Where two links of a robot arm meet, a groove runs round the arm. This part closes it against dust and splashes (IP54) and is what the user sees there.

Measured from the groove's middle plane and the arm's axis:
- The groove is 9 mm wide between two aluminium shoulders 90 mm in diameter, with 0.3 mm chamfers on their edges.
- A smooth plastic ring, 88.6 mm outside and 7 mm wide, lies centred in the groove. Beside it the floor is 87 mm in diameter.
- At two of the three seams one shoulder turns against the other at up to 180°/s, so the part must slide with little drag.
- It goes on last, over the 90 mm shoulder, and comes off for service.
- It may stand at most 0.5 mm proud of the shoulders.
- Grease and oily hands will touch it.

An arm has three such seams; 6,000 parts a year.

It has to stretch over the arm, seal two faces and resist grease, so I mould it in NBR as one closed ring.

The free inside diameter is 88.1 mm. On the 88.6 mm ring that is a stretch of 0.6%, enough to stay put but light enough to slide. Going over the 90 mm shoulder takes 2 to 3%.

The back is 0.9 mm thick and stands 0.2 mm proud. At its outer face it is 7.8 mm wide, 0.6 mm short of each shoulder, so it never rubs there.

Sealing is left to two thin lips that slant inwards and outwards from the back. They reach 9.7 mm across when free, so each bends by 0.35 mm against its shoulder. They touch below the chamfers. The stretch over the ring alone would leave their tips 0.3 mm above the groove's floor, but the lips slant at about 45°, so the bend swings the tips inwards by about as much and they can just touch it. That touch is light and adds little to the drag of the lips on the shoulders. The lips are soft enough to strip off the mould.

The part in build123d (millimetres):

```python
"""Large seam band. Drawn free. Its back is narrower than the groove and is stretched over the sliding ring; two slanted lips bend against the shoulders."""

import math
from dataclasses import dataclass
from build123d import *

CAP_HEAD = {2: (3.8, 1.5), 2.5: (4.5, 2), 3: (5.5, 2.5), 4: (7, 3), 5: (8.5, 4), 6: (10, 5)}  # ISO 4762: head, key
RIM_HEIGHT = 1.8
RING_T = 0.8
RING_SIDE = 1
BAND_T, BAND_SIDE, BAND_GRIP, BAND_LIP, BAND_LIP_T, BAND_LIP_H = 0.9, 0.6, 0.25, 0.35, 0.35, 1.4
SLEEVE_WALL = 2.5
SEAL_LIP = 0.8
CAM_HUB = 3
TUBE_STEP = 0.3
SHIELD_T = 3
SHIELD_PILOT = 1.5
SHIELD_LIP = 1.2
SPRING_GAP = 1
WASHER_T = 1
CLUTCH_H = 2
BRAKE_FLAT = 0.7
NOSE_STEP = 0.5
STAR_T = 1.5
PIN_UNDER = 0.5
HUB_H = 3.5
RING_H = 2
READER_GAP = 0.5
READER_H = 1.5
BOARD_T = 1.6
SPIGOT_H = 2


def tan(degrees):
    return math.tan(math.radians(degrees))


def at_angle(r, degrees, z=0):
    return (r * math.cos(math.radians(degrees)), r * math.sin(math.radians(degrees)), z)


@dataclass(eq=False)
class Module:
    """One size of joint. Z runs from the output seam to the cap, X toward the side port."""
    name: str
    r: float  # barrel
    out: float  # output seam to the side port's axis
    port: float  # joint axis to the side seam
    band: float
    rim: float  # middle of the cap's rim above the side port's axis
    slope: float
    top: float
    corner: float
    cap_screw_r: float
    teeth: int
    bore: float  # radius in the coupling, and of the circular spline
    neck: float
    screw: float
    gear_size: int
    gear_stack: tuple  # flange disc, circular spline, output bearing, flexspline hat
    flange_screws: tuple  # count, length
    flange_dowel: float  # length: through flange and circular spline into the output bearing
    gear_screws: tuple
    cap_screws: tuple  # lengths: beside the port, opposite
    bearing: tuple  # number, bore, outside, width
    seal_w: float
    nose_d: float  # the flange seal's track
    tube_d: float
    motor: tuple  # stator, rotor outside, rotor bore, stack, end winding
    star_arms: int  # so few that the pin has 4 ms to rise between two at full speed
    clutch_spring: tuple  # nested turns, strip, free height, N as fitted
    torque: tuple  # N m: motor lasting, joint rated, joint peak
    speed: float
    grams: tuple  # stator, rotor, circular spline, flexspline, wave generator, inner and outer ring

    def __post_init__(self):
        self.half = self.band / 2
        self.flange_r, self.clamp_r = self.neck + RIM_HEIGHT, self.r - 1.5
        self.head_d = CAP_HEAD[self.screw][0]
        self.clamp_screw_r, self.clamp_seat = self.clamp_r - self.head_d / 2 - 0.7, self.screw + 0.9
        self.pitch_r, self.flange_screw_r = self.gear_size * 1.27, self.bore - self.screw
        self.race_r, self.seat_r = self.bore + 1.5, self.r - 3
        self.gear_screw_r = self.seat_r - self.head_d / 2 - 0.5
        disc, spline, roller, hat = self.gear_stack
        self.z_disc = self.half + 0.25
        self.z_spline = self.z_disc + disc
        self.z_roller = self.z_spline + spline
        self.z_hat = self.z_roller + roller + 1
        self.z_wall = self.z_hat + hat
        self.z_floor = self.z_wall + 2 * self.screw
        self.shaft_r, self.ball_r, self.ball_w = self.bearing[1] / 2, self.bearing[2] / 2, self.bearing[3]
        self.step_r, self.nose_r, self.tube_r = self.shaft_r - 0.5, self.nose_d / 2, self.tube_d / 2
        self.stator_r, self.rotor_r, self.rotor_seat = (d / 2 for d in self.motor[:3])
        self.stack, self.winding = self.motor[3:]
        self.z_front = self.z_wall + self.seal_w + SEAL_LIP
        self.z_stack = self.z_front + self.ball_w + 0.5 + self.winding
        self.z_shield = self.z_stack + self.stack + self.winding + 0.7 + SHIELD_PILOT
        self.z_rear = self.z_shield - SHIELD_PILOT
        self.z_brake = self.z_rear + self.ball_w + SPRING_GAP + SHIELD_LIP + 0.3
        self.z_star = self.z_brake + WASHER_T
        self.z_spring = self.z_star + STAR_T + WASHER_T
        self.z_hub, self.z_pin = self.z_spring + CLUTCH_H, self.z_star - PIN_UNDER
        self.z_cam, self.cam_r = self.z_roller + CAM_HUB, self.nose_r + NOSE_STEP
        self.cam_flat, self.brake_flat = self.cam_r + 0.3, self.step_r - BRAKE_FLAT
        self.z_ring = self.z_hub + HUB_H + RING_H
        self.z_board = self.z_ring + READER_GAP + READER_H
        self.z_parts = self.z_board + BOARD_T
        self.z_tube, self.journal_r, self.holder_r = self.z_parts + 0.5, self.tube_r - TUBE_STEP, self.tube_r + 1.5
        self.spacer = round(self.z_board - self.z_shield - SHIELD_T)
        self.sleeve_r, self.post_r = self.stator_r + SLEEVE_WALL, self.stator_r + 3.5
        self.ring_r, self.board_r, self.wire_r, self.socket_r = self.shaft_r + 3, self.r - 3.5, self.r - 6, self.r / 2 - 1.5
        self.boss_r, self.spigot_d = self.screw + 1, 2 * self.screw
        self.z_rim, self.z_top = self.out + self.rim, self.out + self.top
        self.rim_plane = Plane((0, 0, self.z_rim), x_dir=(1, 0, tan(self.slope)), z_dir=(-tan(self.slope), 0, 1))

    def spigot_floor(self, angle):
        """Where the cap's spigot ends and its screw's thread begins."""
        x, y, _ = at_angle(self.cap_screw_r, angle)
        return (x, y, round(self.z_rim + x * tan(self.slope) - SPIGOT_H, 1))

    def cap_seat(self, angle):
        return at_angle(self.cap_screw_r, angle, self.z_top - 0.5 * self.corner - (4.5 if angle == 180 else 3))


LARGE = Module("Large", r=45, out=61.5, port=58.5, band=9, rim=32, slope=19.5, top=56, corner=10, cap_screw_r=38.5,
               teeth=18, bore=32, neck=34.5, screw=3, gear_size=20, gear_stack=(5, 7.5, 14, 3),
               flange_screws=(12, 20), gear_screws=(12, 25), cap_screws=(16, 35), bearing=(6804, 20, 32, 7),
               seal_w=4, nose_d=16, tube_d=12, motor=(60, 35, 25, 18, 5), flange_dowel=16, star_arms=3, clutch_spring=(4, 0.4, 3.1, 400),
               torque=(0.7, 50, 56), speed=180, grams=(270, 62, 62, 58, 95, 146, 194))


def half_section(*corners):
    """Half of a round piece's section, from corners (r, z); a third number chamfers the corner, or rounds it if negative."""
    with BuildSketch(Plane.XZ) as section:
        with BuildLine():
            Polyline(*[c[:2] for c in corners], close=True)
        make_face()
        for r, z, size in (c for c in corners if len(c) == 3):
            corner = section.vertices().sort_by_distance((r, z, 0))[0]
            chamfer(corner, size) if size > 0 else fillet(corner, -size)
    return section.sketch


def band_side(j):
    """Corners of one side of the band's section, from its inside round the lip to its outside."""
    inner, back, lip = j.clamp_r + RING_T - BAND_GRIP, j.half - BAND_SIDE, j.half + BAND_LIP
    outer = inner + BAND_T
    return [(inner, j.half - RING_SIDE), (outer - BAND_LIP_H, lip - BAND_LIP_T), (outer - BAND_LIP_H, lip), (outer, back)]


j = LARGE

with BuildPart() as band:
    revolve(half_section(*band_side(j), *[(r, -z) for r, z in band_side(j)[::-1]]), Axis.Z)

result = band.part
```
